- Houses the springs of an elastic drive and guides the shaft that comes out in front. All distances run from its rear end.
- Rear: it fits over a rod's spigot, 17.95 mm across and 28 mm long, and butts on the rod's shoulder. An M4 screw from each side, at 6 mm, goes into the rod.
- Inside, on the spigot's end: a washer 1.6 mm thick, a coil spring, a 7 mm collar, a second coil. Coils, collar and washer are 16 mm across; each coil is 50.2 mm long as fitted.
- Front: a ball bushing of 12 x 19 mm for a 6 mm shaft.
- The collar moves 20 mm each way. Then a rubber ring, 11 mm across, meets the front wall round the shaft.
- Total load 120 N, push or pull.
- Eight a year, dry indoor use.

The stack fixes the depth: 28 + 1.6 + 50.2 + 7 + 50.2 = 137 mm to the wall that the front coil presses on. With a 2 mm lip and the 19 mm bushing, the tube is 158 mm long.

The front end is nearly solid round the bushing, so bought tube would need a plug. I drill the piece out of 22 mm aluminium bar instead. The bore is 17.5 mm, which leaves the coils 0.75 mm all round. It opens to 18 mm over the first 29 mm, so the spigot is centred and never bottoms.

The lip has a 7 mm hole. The shaft passes freely, the rubber ring has a face to meet, and the bushing has a stop behind its 12.02 mm bonded seat.

The weakest section is at the two 4.5 mm screw holes. About 108 mm² remain there, so 120 N gives 1.1 MPa.

The model, in FreeCAD:

```python
"""Spring tube."""

import FreeCAD as App
import Part
from FreeCAD import Vector

LEAD_IN = 0.3
CLEAR = {3: 3.4, 4: 4.5, 6: 6.6, 8: 9}
SLIP = 0.02
ROD_SPIGOT_L = 28
CROSS_SCREW = 6
TUBE_D, TUBE_L, TUBE_SEAT, TUBE_BORE, TUBE_LIP, LIP_BORE = 22, 158, 18, 17.5, 2, 7
GUIDE_OD = 12
GUIDE_L = 19
GUIDE_SEAT = GUIDE_OD + SLIP  # the bushings are bonded in
SPRING_FLOOR = TUBE_L - GUIDE_L - TUBE_LIP


def revolved(outline):
    """A turned body from its (radius, z) outline."""
    points = [Vector(x, 0, z) for x, z in outline]
    face = Part.Face(Part.makePolygon(points + points[:1]))
    return face.revolve(Vector(0, 0, 0), Vector(0, 0, 1), 360)


r, floor = TUBE_D / 2, SPRING_FLOOR
tube = revolved([(TUBE_SEAT / 2 + 0.5, 0), (r - LEAD_IN, 0), (r, LEAD_IN), (r, TUBE_L - 1), (r - 1, TUBE_L), (GUIDE_SEAT / 2 + LEAD_IN, TUBE_L),
                 (GUIDE_SEAT / 2, TUBE_L - LEAD_IN), (GUIDE_SEAT / 2, floor + TUBE_LIP), (LIP_BORE / 2, floor + TUBE_LIP), (LIP_BORE / 2, floor),
                 (TUBE_BORE / 2, floor), (TUBE_BORE / 2, ROD_SPIGOT_L + 1), (TUBE_SEAT / 2, ROD_SPIGOT_L + 1), (TUBE_SEAT / 2, 0.5)])
tube = tube.cut(Part.makeCylinder(CLEAR[4] / 2, TUBE_D + 2, Vector(0, -r - 1, CROSS_SCREW), Vector(0, 1, 0)))

result = tube
Part.show(result)
```
